In a robot's brake, a steel star 2 mm thick slips dry on a lining whenever it is caught at speed. It needs a bearing that keeps its 45.4 mm bore off the aluminium hub, 43.4 mm across, and its upper face off a steel washer, 56 mm outside and 44 inside, through which a spring presses with 125 N. The star's body is 58 mm across, its bore has a sharp cut edge, and friction on its upper face should be about 0.2 without grease. Taking the star's lower face as zero, the lining lies there and wears; the spring's force must always reach it through the star. The yearly need is 4,500.

Acetal slides on dry steel at about the friction asked and can be moulded thin, so one piece does both jobs: a sleeve in the bore and a flange under the washer.

The sleeve is 43.6 mm inside and 45.2 outside, a 0.8 mm wall with 0.1 mm of play on each side. It ends 0.3 mm above the star's lower face. If it reached the lining, it would carry part of the spring's force and the star would slip too early. The lining is 44 mm inside and stays unworn under the sleeve, so this happens once lining and flange have worn 0.3 mm together; lining and bush must be changed before then.

The flange is 56 mm across and 1 mm thick, and spreads 125 N over some 680 mm², under 0.2 MPa. Its root is the weak place. I sink it 0.2 mm and round it by 0.2 mm inside and 1 mm outside, so the wall stays 0.8 mm round the bend and the rounding starts level with the star's upper face. Radii of 0.4 and 1.2 mm would be kinder to the root, but at that level their rounding stands 0.05 mm out from the sleeve: when the star takes up its 0.1 mm of play, its sharp edge bites the root before its bore meets the sleeve. As the flange wears, the bush sinks and the edge comes to touch even the small rounding, which stands 0.03 mm out there after 0.1 mm of wear. A bush whose flange has worn that far must be changed, however little the lining has worn.

The part in CadQuery (millimetres):

```python
"""Large brake bush. Keeps the star's bore off the hub and its face off the spring's washer. The large one's wide flange has a rounded root, sunk 0.2 mm, so that the rounding starts level with the star's upper face, clear of its edge.
The sleeve is shorter than the star is thick, so the spring's whole force passes through the star until lining and flange have worn 0.3 mm together."""

import cadquery as cq

in_pcd = 35.5
star = 2
clutch_d = 56
bush_relief = 0.2
BUSH = 0.8  # the wall of the star's bush
BUSH_SHORT = 0.3  # the bush's sleeve ends so far above the lining
HEAD = 5.5

bush_length = star + bush_relief + BUSH
hub_r = (in_pcd + HEAD) / 2 + 1.2
bush_r = hub_r + 0.1 + BUSH

bore, rim, top, floor = bush_r - BUSH, clutch_d / 2, bush_length, star + bush_relief
rounding = bush_relief + BUSH

bush = (
    cq.Workplane("XZ")
    .moveTo(bore, BUSH_SHORT)
    .lineTo(bush_r - 0.2, BUSH_SHORT)
    .lineTo(bush_r, BUSH_SHORT + 0.2)
    .lineTo(bush_r, floor - bush_relief)
    .tangentArcPoint((bush_relief, bush_relief))
    .lineTo(bush_r + 0.6, floor)
    .lineTo(bush_r + 1.2, star)
    .lineTo(rim, star)
    .lineTo(rim, top)
    .lineTo(bore + rounding, top)
    .tangentArcPoint((-rounding, -rounding))
    .close()
    .revolve(360, (0, 0), (0, 1))
)

result = bush
```
